The drive wheel of a driverless truck is steered through a gear ring, and this pinion turns it.

- Ring: external spur teeth, module 2.5, 110 teeth, 20° pressure angle, face 24 mm.
- Centre distance: 165 mm.
- Gearbox shaft: 20 mm, 26 mm long below a 26 mm shoulder, with a 6 x 6 x 20 key and an M6 thread in its end. The ring's upper face lies 1 mm below the shoulder.
- The pinion leaves upward with the gearbox, through an 80 mm bore.
- Torque: 40 N·m rated, 80 N·m peak, in both directions, with constant small corrections.
- Low backlash; light grease, indoors.
- 150 a year.

Centre distance and module leave 22 teeth, which gives 5:1 and a tip diameter of 60 mm, so the pinion passes the 80 mm bore.

At peak the teeth push with 80 / 0.0275 = 2.9 kN. Over the ring's 24 mm that is about 150 MPa at the root, which plain steel would stand. The flanks see roughly 770 MPa of contact pressure, reversing all day on the same few teeth, and that calls for a hard surface. So it is 16MnCr5: turned, broached and hobbed, then case-hardened and ground in the bore.

The face is 27 mm. It overlaps the ring by 1 mm above and 2 mm below, and stands 1 mm past the shaft's end, so a washer and end screw clamp the pinion against the shoulder. The keyway leaves 11 mm of steel below the tooth roots. The teeth are cut 0.1 mm thin for running clearance.

CAD program (build123d, mm):

```python
"""Steering pinion."""

import math
from build123d import *

SIDES = (-1, 1)  # the two flanks of a tooth
LEAD_IN = 0.5
MODULE = 2.5
PINION_TEETH = 22
BACKLASH = 0.2
PINION_FACE = 27
PINION_BORE = 20
KEY = 6
KEYWAY_TOP = 12.8


def polar(r, angles, centre=(0, 0)):
    return [(centre[0] + r * math.cos(math.radians(a)), centre[1] + r * math.sin(math.radians(a))) for a in angles]


def outline(points, plane=Plane.XY):
    """A polygon; a third number on a point rounds that corner."""
    flat = [p[:2] for p in points]
    if sum(a[0] * b[1] - b[0] * a[1] for a, b in zip(flat, flat[1:] + flat[:1])) < 0:
        flat.reverse()
    with BuildSketch(plane) as sketch:
        Polygon(*flat, align=None)
        for u, v, r in (p for p in points if len(p) == 3):
            fillet(sketch.vertices().sort_by_distance((u, v, 0))[0], r)
    return sketch.sketch


def turn(profile):
    """Revolves (radius, z) points about Z."""
    revolve(outline(profile, Plane.XZ), Axis.Z)


def seats(points, d, depth, plane=Plane.XY):
    """Reamed or bored holes through a plate, with a lead-in at each end."""
    r = d / 2
    with BuildPart(mode=Mode.PRIVATE) as tool:
        turn([(0, 0), (r + LEAD_IN, 0), (r, LEAD_IN), (r, depth - LEAD_IN), (r + LEAD_IN, depth), (0, depth)])
    with Locations(*on(plane, points)):
        add(tool.part, mode=Mode.SUBTRACT)


def block(x, y, z, mode=Mode.ADD):
    """A box between the given pairs of coordinates."""
    with Locations(((x[0] + x[1]) / 2, (y[0] + y[1]) / 2, (z[0] + z[1]) / 2)):
        Box(abs(x[1] - x[0]), abs(y[1] - y[0]), abs(z[1] - z[0]), mode=mode)


def gear(teeth):
    """Involute spur outline, 20 degrees, with a tooth on +X."""
    r = MODULE * teeth / 2
    base, root, tip = r * math.cos(math.radians(20)), r - 1.25 * MODULE, r + MODULE
    involute = lambda radius: math.sqrt(max((radius / base) ** 2 - 1, 0)) - math.acos(min(base / radius, 1))
    half = lambda radius: math.degrees((math.pi * MODULE - BACKLASH) / (4 * r) + involute(r) - involute(radius))
    start, edges = max(base, root), []
    for k in range(teeth):
        spot = lambda radius, way, tooth=k: polar(radius, [360 * tooth / teeth + way * half(radius)])[0]
        for way in SIDES:
            edges.append(Edge.make_three_point_arc(spot(start, way), spot(r, way), spot(tip, way)))
            if start > root:
                edges.append(Edge.make_line(spot(root, way), spot(start, way)))
        edges += [Edge.make_line(spot(tip, -1), spot(tip, 1)), Edge.make_line(spot(root, 1), spot(root, -1, k + 1))]
    return Face(Wire(edges))


def on(plane, points=((0, 0),), lift=0, turned=False):
    """Places at points of a plane; turned ones face the other way."""
    return [plane.location * Pos(u, v, lift) * Rot(0, 180 * turned, 0) for u, v in points]


with BuildPart() as pinion:
    extrude(gear(PINION_TEETH), PINION_FACE)
    seats([(0, 0)], PINION_BORE, PINION_FACE)
    block((0, KEYWAY_TOP), (-KEY / 2, KEY / 2), (0, PINION_FACE), Mode.SUBTRACT)  # DIN 6885 keyway

result = pinion.part
```
